- Stiffens the foot of a robot's column against tipping. Four are used, 90° apart, so 1,200 a year.
- It stands upright in the corner between a steel tube, 101.6 mm outside diameter, and a level steel plate 15 mm thick. Both faces are square to each other.
- A weld bead runs round the tube's foot in that same corner.
- On its shortest side the plate ends 110 mm from the tube's axis, so there are 59 mm from the tube's wall to the edge.
- Load: the column tips with up to 150 N m, in either direction and many times a day.
- It stays in reach of hands when the trolley is pushed.

The tube alone would pass its tipping moment to the plate over 101.6 mm, as a pair of forces of 150 / 0.1016 = 1,480 N. A rib 52 mm long on each side widens that to 205.6 mm and halves the forces to 730 N. It also stops 7 mm short of the plate's edge, which leaves room for the weld to run round its end.

I make it 115 mm high, about twice its length, because the bending comes down the tube. A plain triangle would end in two knife edges that burn away in the arc, so both tips are cut blunt, 8 mm wide. The inner corner is cut off by 6 mm to clear the bead round the tube.

It is 5 mm S235, laser cut, tumbled so that no edge is sharp, and powder coated once the column is welded.

The model, in FreeCAD:

```python
"""Gusset, lying flat: from the corner of tube and plate, x runs out along the plate, y up the tube and z through the thickness."""

import FreeCAD as App
import Part
from FreeCAD import Vector

WEB_T = 5
GUSSET_W = 52
GUSSET_H = 115

points = [(0, 6), (6, 0), (GUSSET_W, 0), (GUSSET_W, 8), (8, GUSSET_H), (0, GUSSET_H)]
outline = Part.Face(Part.makePolygon([Vector(x, y, 0) for x, y in points + points[:1]]))

result = outline.extrude(Vector(0, 0, WEB_T))
Part.show(result)
```
